- Seals a connector panel to the box at the back of a robot's base, to IP67.
- Both faces are flat and 172 × 120 mm, with 8 mm corners. The box is milled; the panel is stiff 6 mm steel.
- Opening in the box: 152 × 90 mm, with 6 mm corners, on the same centre.
- Six M5 screws pass through: at 78 mm either side of centre and 52 mm above and below it, and at 52 mm above and below on the centreline.
- The panel closes to 0.8 mm from the box.
- Coolant, oil mist and grinding dust outside.
- The panel comes off for service, so the seal must survive being opened.
- 400 a year.

A stiff panel on a milled face can squeeze solid rubber evenly, so there's no need for soft foam. NBR stands up to coolant and oil. The sheet is 1 mm thick, and the 0.8 mm gap squeezes it by a fifth.

The outline follows the panel, and the hole follows the box's opening. That leaves a land 10 mm wide at the sides and 15 mm at the top and bottom, where all six screws sit. Each passes through a 5.5 mm hole. Between hole and opening 4.25 mm of rubber remains, enough to keep water that creeps along a screw out of the box, and the web doesn't tear when the gasket is handled.

It's a flat shape with no corner tighter than a bent steel rule can follow, so a cheap steel-rule die cuts it from sheet in one stroke.

The part in build123d (millimetres):

```python
"""Panel gasket."""

import math
from dataclasses import dataclass, replace
from build123d import *

FOAM_T, FOAM_GAP = 1.5, 1  # self-adhesive closed-cell gasket, free and fitted; a washer, bonded to the cover round each screw, sets the gap
RUBBER_T, RUBBER_GAP = 1, 0.8  # solid gasket, under stiff covers
GASKET_WEB, RULE_BEND = 3.5, 1.5  # round a screw; tightest corner of an opening
PITCH = {3: 0.5, 4: 0.7, 5: 0.8, 6: 1, 8: 1.25, 10: 1.5, 12: 1.75, 14: 2, 16: 2}
CLEARANCE = {3: 3.4, 4: 4.5, 5: 5.5, 6: 6.6, 8: 9, 10: 11, 12: 13.5, 14: 15.5}
FLIP = Rot(180, 0, 0)


def level(z, x=0, y=0):
    """A plane that looks up."""
    return Plane((x, y, z))


def grid(w, h, x=0, y=0):
    return [(x + i * w / 2, y + j * h / 2) for i, j in ((1, 1), (-1, 1), (-1, -1), (1, -1))]


def oblong(w, h, r, x=0, y=0):
    return [(*p, r) for p in grid(w, h, x, y)]


@dataclass(frozen=True)
class Bolts:
    """A pattern of cap screws. Each place lies under a head, with the shank along its -z."""

    places: tuple
    d: int
    length: int
    grip: float  # from the head to the tapped piece
    sink: float = 0  # depth of the counterbore
    through: float = 0  # thickness of the tapped piece, if it is tapped right through
    port: float = 0  # depth of a passage that is drilled on from the thread
    flush: bool = False  # countersunk, ISO 10642: the place lies on top of the head

    @property
    def thread(self):
        return self.through or math.ceil(self.length - self.grip + 1.5 * PITCH[self.d])

    @property
    def drilled(self):
        return self.through or self.port or self.thread + math.ceil(2 * PITCH[self.d])

    @property
    def mouths(self):
        return [p * Pos(0, 0, -self.grip) for p in self.places]

    def at(self, place):
        return replace(self, places=tuple(place * p for p in self.places))


def bolts(plane, points, d, length, grip, back=False, **more):
    """Screws with their heads on a plane; back: they are driven from behind it."""
    return Bolts(tuple(plane.location * Pos(p) * (FLIP if back else Location()) for p in points), d, length, grip, **more)


PANEL_W = 172
PANEL_H = 120
PANEL_T = 6
PANEL_OPENING = (152, 90)
PANEL_BOLTS = bolts(level(PANEL_T), grid(PANEL_W - 16, PANEL_H - 16) + [(0, PANEL_H / 2 - 8), (0, 8 - PANEL_H / 2)], 5, 14, PANEL_T + RUBBER_GAP)


def outline(corners, plane=Plane.XY):
    """A face within corners (x, y, radius)."""
    with BuildSketch() as sketch:
        with BuildLine():
            FilletPolyline(*[c[:2] for c in corners], radius=[c[2] for c in corners], close=True)
        make_face()
    return plane * sketch.face()


def gasket(outer, inner, plane, thickness, *patterns):
    """Lies between two outlines, with a lug round each screw. It is drawn unsqueezed, in the gap that starts at the plane:
    rubber about its middle, and foam against the cover at its far side."""
    foam = thickness == FOAM_T
    points = [tuple(plane.to_local_coords(p.position))[:2] for b in patterns for p in b.places]
    hole = 2 * patterns[0].d if foam else CLEARANCE[patterns[0].d]
    with BuildSketch() as opening:
        add(inner)
        with Locations(points):
            Circle(hole / 2 + GASKET_WEB, mode=Mode.SUBTRACT)
        offset(amount=-RULE_BEND)
        offset(amount=RULE_BEND)
    with BuildSketch() as flat:
        add(outer)
        add(opening.sketch, mode=Mode.SUBTRACT)
        with Locations(points):
            Circle(hole / 2, mode=Mode.SUBTRACT)
    with BuildPart() as sheet:
        extrude(plane.offset(FOAM_GAP - thickness if foam else (RUBBER_GAP - thickness) / 2) * flat.face(), thickness, dir=plane.z_dir)
    return sheet.part


result = gasket(outline(oblong(PANEL_W, PANEL_H, 8)), outline(oblong(*PANEL_OPENING, 6)), level(-RUBBER_GAP), RUBBER_T, PANEL_BOLTS)
```
